- One half of a pivot pin: it fills one ear of a fork and closes the joint onto a bearing.
- Distances from the fork's middle plane. Bearing inner ring: 35 mm bore, from −14 to 14. It must be clamped endwise.
- Ear: 42 mm bore, from 22.3 to 43; its outer face is about 65 mm across.
- A plastic washer of 42.4 mm bore lies between bearing eye and ear.
- The other half is a shaft from the opposite ear. Its 35 mm journal passes through the bearing and ends at 34, with an M12 thread in its end.
- The joint swings under 41 kN at most, half of it in each ear.
- Must come apart for service. Needed: 1,000 a year.

The pin has to be 35 mm in the bearing and 42 mm in both ears, which one plain shaft can't be if it is to go in from the side. So this half is a sleeve: it slips over the journal and brings it up to 42 mm.

It is turned from 42CrMo4 and ground inside and outside. The sleeve runs from 14 to 43.5 mm, so its end presses on the inner ring. A 60 mm head, 4 mm thick, stands 0.5 mm off the ear (`lift`), so that the screw's pull goes into the ring. An inner ring may be 0.12 mm narrow, and a head that touches at the same moment as the end then stops on the ear first, and the ring is clamped only as far as the ears bend inward. The gap leaves the pin up to 0.5 mm of endwise play in the fork. Under load, friction in the ears keeps it from turning there, as it is many times the bearing's. The bore stops at 35 mm, 1 mm beyond the shaft's end, so the M12 screw through the 12.5 mm floor really pulls the two halves together.

Half of 41 kN on 42 × 20.7 mm of ear is 24 MPa. As far as 34 mm the journal backs the sleeve's 3.5 mm wall, which is only squeezed there. The ear's outer 9 mm lie beyond the journal, and their share, 20.5 × 9 / 20.7 = 8.9 kN, has to cross the wall's 423 mm². That is 21 MPa of shear on average and about 11 MPa of bending, which is little for 42CrMo4.

The model, in FreeCAD:

```python
"""Drive cup."""

import FreeCAD as App
import Part
from FreeCAD import Vector

CLEARANCE = {12: 13.5}
LEAD_IN = 0.8

PIVOT_D = 42
PIVOT_JOURNAL = 35

# Sizes from the middle plane.
rings = 14
fork = 43
head = 60
rim = 4
end = 34
gap = 1  # between the shaft's end and the cup's floor
lift = 0.5  # of the cup's head off the fork
top = fork + lift + rim

neck_r = (PIVOT_D - 0.02) / 2
head_r = head / 2
journal_r = PIVOT_JOURNAL / 2
screw_r = CLEARANCE[12] / 2
under_head = fork + lift
floor = end + gap

# Half the section of the round piece; sharp edges are chamfered.
points = [
    (neck_r - LEAD_IN, rings),
    (neck_r, rings + LEAD_IN),
    (neck_r, under_head),
    (head_r - LEAD_IN, under_head),
    (head_r, under_head + LEAD_IN),
    (head_r, top - LEAD_IN),
    (head_r - LEAD_IN, top),
    (screw_r + LEAD_IN, top),
    (screw_r, top - LEAD_IN),
    (screw_r, floor + LEAD_IN),
    (screw_r + LEAD_IN, floor),
    (journal_r, floor),
    (journal_r, rings + LEAD_IN),
    (journal_r + LEAD_IN, rings),
]
section = Part.makePolygon([Vector(r, 0, z) for r, z in points + points[:1]])

result = Part.makeSolid(section.revolve(Vector(0, 0, 0), Vector(0, 0, 1), 360))
Part.show(result)
```
